A laboratory wants its ultrasound probe on a robot's tool flange, and this part joins the probe's holder to that flange. Only one is needed. The flange is ISO 9409-1-50-4-M6: 63 mm across, four M6 threads on a 50 mm circle, a 31.5 mm recess 6 mm deep, and a 6 mm pin hole on the circle between two threads. The M6 screws have 12 mm washers.

The holder comes in two halves that close from opposite sides, 24 mm in front of the flange. Together they form an undercut pocket: 14 mm wide at its mouth, widening at 45°, 7.4 mm deep and 26.4 mm long, but 4 mm shorter in one half. Each half brings one M3 x 16 screw, aimed at the axis 3.5 mm into the pocket, with its head bearing 17 mm from the axis. One half must stay on when the other is taken off. The probe is pressed on with 15 N, its tip 161 mm from the flange.

For a single piece with an undercut tenon and nut slots, sintering in PA12 needs no tool and no set-up. Even 15 N sideways at the tip gives only 15 x 0.161 = 2.4 N m, which nylon bears easily at this size.

A 31.1 mm spigot centres it in the recess, with 0.2 mm of print play all round, and a 5.6 mm peg finds the pin hole. The base plate is 63 mm across and 4 mm thick. Above it a 54 mm boss rises to 24 mm, with four scallops, 13 mm wide, for washers and screws. The boss is hollow up to a 4 mm end plate, which saves powder and weight.

The tenon is a dovetail, 14 mm wide at the neck and 7 mm high. Its 45° flanks pull each half down on the boss as its screw is tightened. One corner is cut back by 4 mm, so the halves can't be swapped. Two slots, open at the top, each take an M3 nut, so either half stays on by itself. The nuts have 0.2 mm of play, and with a half off and the flange facing down a loose nut would drop out. So each is pushed against its slot's outer wall, where its screw will pull it, and held there with a drop of glue, kept off the thread. The glue sets before the halves go on.

The part in CadQuery (millimetres):

```python
"""Holder adapter."""

import cadquery as cq

LEAD = 0.5  # lead-in chamfer
CLEAR = {2: 2.4, 3: 3.4, 4: 4.5, 5: 5.5, 6: 6.6, 8: 8.5}
NUT_FLATS = 5.5
NUT_HIGH = 2.4
FLANGE_R = 31.5
FLANGE_RECESS = 31.5
FLANGE_PIN = 6
FLANGE_BOLTS = (25, 4, 45, 6, 12)
ADAPTER_PLATE, ADAPTER_R, ADAPTER_HIGH, ADAPTER_SCALLOP = 4, 27, 24, 6.5
TENON_NECK, TENON_LONG, TENON_HIGH, TENON_KEY = 14, 26, 7, 4
TENON_NUT_X = 4
PRINT_PLAY = 0.2


def tenon():
    """A dovetail: its flanks pull the halves down on the adapter. Its side toward +x is shorter, so that the halves can't be swapped."""
    neck, top = TENON_NECK / 2, ADAPTER_HIGH + TENON_HIGH
    dovetail = (
        cq.Workplane("XZ")
        .polyline([(-neck, ADAPTER_HIGH), (neck, ADAPTER_HIGH), (neck + TENON_HIGH, top), (-neck - TENON_HIGH, top)])
        .close()
        .extrude(TENON_LONG / 2, both=True)
    )
    key = cq.Workplane("XY", origin=(0, TENON_LONG / 2 - TENON_KEY, ADAPTER_HIGH)).box(
        TENON_LONG, TENON_LONG, TENON_LONG, centered=False
    )
    return dovetail.cut(key)


spigot = FLANGE_RECESS / 2 - PRINT_PLAY
bore = spigot - 3
ceiling = ADAPTER_HIGH - ADAPTER_PLATE
bolt_r, bolt_count, bolt_first, bolt_size = FLANGE_BOLTS[:4]

adapter = (
    cq.Workplane("XZ")
    .polyline([
        (0, ceiling),
        (bore - 4, ceiling),
        (bore, ceiling - 4),
        (bore, -3),
        (spigot - LEAD, -3),
        (spigot, -3 + LEAD),
        (spigot, 0),
        (FLANGE_R, 0),
        (FLANGE_R, ADAPTER_PLATE - 0.8),
        (FLANGE_R - 0.8, ADAPTER_PLATE),
        (ADAPTER_R, ADAPTER_PLATE),
        (ADAPTER_R, ADAPTER_HIGH - 1),
        (ADAPTER_R - 1, ADAPTER_HIGH),
        (0, ADAPTER_HIGH),
    ])
    .close()
    .revolve(360, (0, 0, 0), (0, 1, 0))
)

scallops = (
    cq.Workplane("XY", origin=(0, 0, ADAPTER_PLATE))
    .polarArray(bolt_r + 3, bolt_first, 360, bolt_count)
    .slot2D(6 + 2 * ADAPTER_SCALLOP, 2 * ADAPTER_SCALLOP)
    .extrude(ADAPTER_HIGH)
)
bolt_holes = (
    cq.Workplane("XY")
    .polarArray(bolt_r, bolt_first, 360, bolt_count)
    .circle(CLEAR[bolt_size] / 2)
    .extrude(ADAPTER_PLATE)
)
adapter = adapter.cut(scallops).cut(bolt_holes).union(tenon())

tenon_screw = (
    cq.Workplane("YZ", origin=(0, 0, ADAPTER_HIGH + TENON_HIGH / 2))
    .circle(CLEAR[3] / 2)
    .extrude(TENON_LONG, both=True)
)
# a drop of glue holds each nut in its slot
nut_slot = NUT_HIGH + PRINT_PLAY
nut_x = TENON_NUT_X - nut_slot / 2
nut_slots = (
    cq.Workplane("XY", origin=(0, 0, ADAPTER_HIGH + PRINT_PLAY))
    .pushPoints([(nut_x, 0), (-nut_x, 0)])
    .rect(nut_slot, NUT_FLATS + PRINT_PLAY)
    .extrude(TENON_HIGH)
)
adapter = adapter.cut(tenon_screw).cut(nut_slots)

pin = cq.Workplane("XY", origin=(bolt_r, 0, 0)).circle(FLANGE_PIN / 2 - PRINT_PLAY).extrude(-3)

result = adapter.union(pin)
```
